A 16B-1 chain drives a dredging auger from an 11-tooth sprocket on a 369 N m motor, and this is the sprocket on the auger. The auger needs 430 N m after losses of about 8 %, with peaks of 450. The shaft ends in a hexagon 29.85 mm across flats and 25 mm long, which starts 0.5 mm inside the outer face of a 6207 bearing; an end washer and screw must clamp that bearing's inner ring through the sprocket. Measured outward from the bearing's face, the chain's middle is at 17 mm and the bearing housing, 82 mm across, ends at 6 mm. The case round the chain has an inside radius of 72 mm and is full of oil. Forty a year.

Torque and room settle the teeth. Fourteen give 369 × 14 / 11 × 0.92 = 432 N m, and thirteen only about 400. With fifteen the chain's plates would pass the case by less than 0.5 mm; with fourteen they clear by 4 mm.

The toothed part is 16 mm thick, centred on the chain. A 43 mm hub stands 9 mm out towards the bearing, which keeps the teeth 3 mm off the housing and touches only the inner ring. The whole is 25 mm long, 0.5 mm more than the hexagon stands out of the bearing, so the washer clamps the sprocket and not the shaft's end.

The bore is a 30 mm hexagon, broached. It needs no key, and 4 mm of hub remain at its corners. The teeth's sides are rounded off to lead the chain on.

It is turned from 42CrMo4 bar, milled round its teeth and induction hardened against wear.

The model, in CadQuery:

```python
"""Auger sprocket."""

from math import cos, hypot, pi, radians, sin, sqrt
import cadquery as cq

AUGER_BEARING, BEARING_Y = (35, 72, 17), 398  # 6207, and its inner face
CHAIN_PITCH = 25.4
CHAIN_ROLLER = 15.88
CHAIN_Y = 432
CHAIN_T = 16
CHAIN_TEETH = (14, 11)
TOOTH_RELIEF, TOOTH_SIDE_R = 0.13 * CHAIN_PITCH, CHAIN_PITCH  # ISO 606 tooth sides, which lead the chain on
HUB_D = 43
HEX_SEAT = 30


def polar(r, angle, x=0, y=0):
    return x + r * cos(radians(angle)), y + r * sin(radians(angle))


BEARING_OUT = BEARING_Y + AUGER_BEARING[2]
HUB_END = CHAIN_Y + CHAIN_T / 2
HUB_L = HUB_END - BEARING_OUT


def pitch_radius(teeth):
    return CHAIN_PITCH / 2 / sin(pi / teeth)


def tooth_space(teeth, angle=0):
    """One roller seat and its straight flanks: tip, seat start, seat bottom, seat end, tip."""
    r, seat = pitch_radius(teeth), CHAIN_ROLLER / 2 + 0.1
    centre = polar(r, angle)
    start, end = [polar(seat, angle + s * 120, *centre) for s in (-1, 1)]
    return polar(9, angle - 30, *start), start, polar(r - seat, angle), end, polar(9, angle + 30, *end)


def tooth_outline(teeth, plane):
    """Roller seats, the first on +X, with straight flanks between them."""
    sketch = plane.moveTo(*tooth_space(teeth)[0])
    for k in range(teeth):
        tip, start, bottom, end, next_tip = tooth_space(teeth, 360 * k / teeth)
        if k:
            sketch = sketch.lineTo(*tip)
        sketch = sketch.lineTo(*start).threePointArc(bottom, end).lineTo(*next_tip)
    return sketch.close()


def tip_radius(teeth):
    return hypot(*tooth_space(teeth)[0])


def tooth_side(teeth, r):
    """The arc of a tooth's side, from where it leaves the wheel's face out to the radius r, as (radius, depth under the face)."""
    start = tip_radius(teeth) - sqrt(TOOTH_RELIEF * (2 * TOOTH_SIDE_R - TOOTH_RELIEF))
    return [(x, TOOTH_SIDE_R - sqrt(TOOTH_SIDE_R**2 - (x - start)**2)) for x in (start, (start + r) / 2, r)]


def chain_wheel(teeth, shaft, hub, length):
    start, mid, end = tooth_side(teeth, tip_radius(teeth) + 1)
    low = length - CHAIN_T
    blank = (
        cq.Workplane("XZ")
        .moveTo(0, low)
        .lineTo(start[0], low)
        .threePointArc((mid[0], low + mid[1]), (end[0], low + end[1]))
        .lineTo(end[0], length - end[1])
        .threePointArc((mid[0], length - mid[1]), (start[0], length))
        .lineTo(0, length)
        .close()
        .revolve(360, (0, 0, 0), (0, 1, 0))
    )
    teeth_body = tooth_outline(teeth, cq.Workplane("XY", origin=(0, 0, low))).extrude(CHAIN_T)
    bore = (
        cq.Workplane("XZ")
        .polyline([(0, 0), (shaft / 2 + 0.5, 0), (shaft / 2, 0.5), (shaft / 2, length), (0, length)])
        .close()
        .revolve(360, (0, 0, 0), (0, 1, 0))
    )
    return (
        cq.Workplane("XY")
        .circle(hub / 2)
        .extrude(length)
        .union(teeth_body.intersect(blank))
        .cut(bore)
    )


def make_auger_sprocket():
    hex_seat = cq.Workplane("XY").polygon(6, 2 * HEX_SEAT / 2 / cos(radians(30))).extrude(HUB_L)
    return chain_wheel(CHAIN_TEETH[0], HEX_SEAT - 0.5, HUB_D, HUB_L).cut(hex_seat)


result = make_auger_sprocket()
```
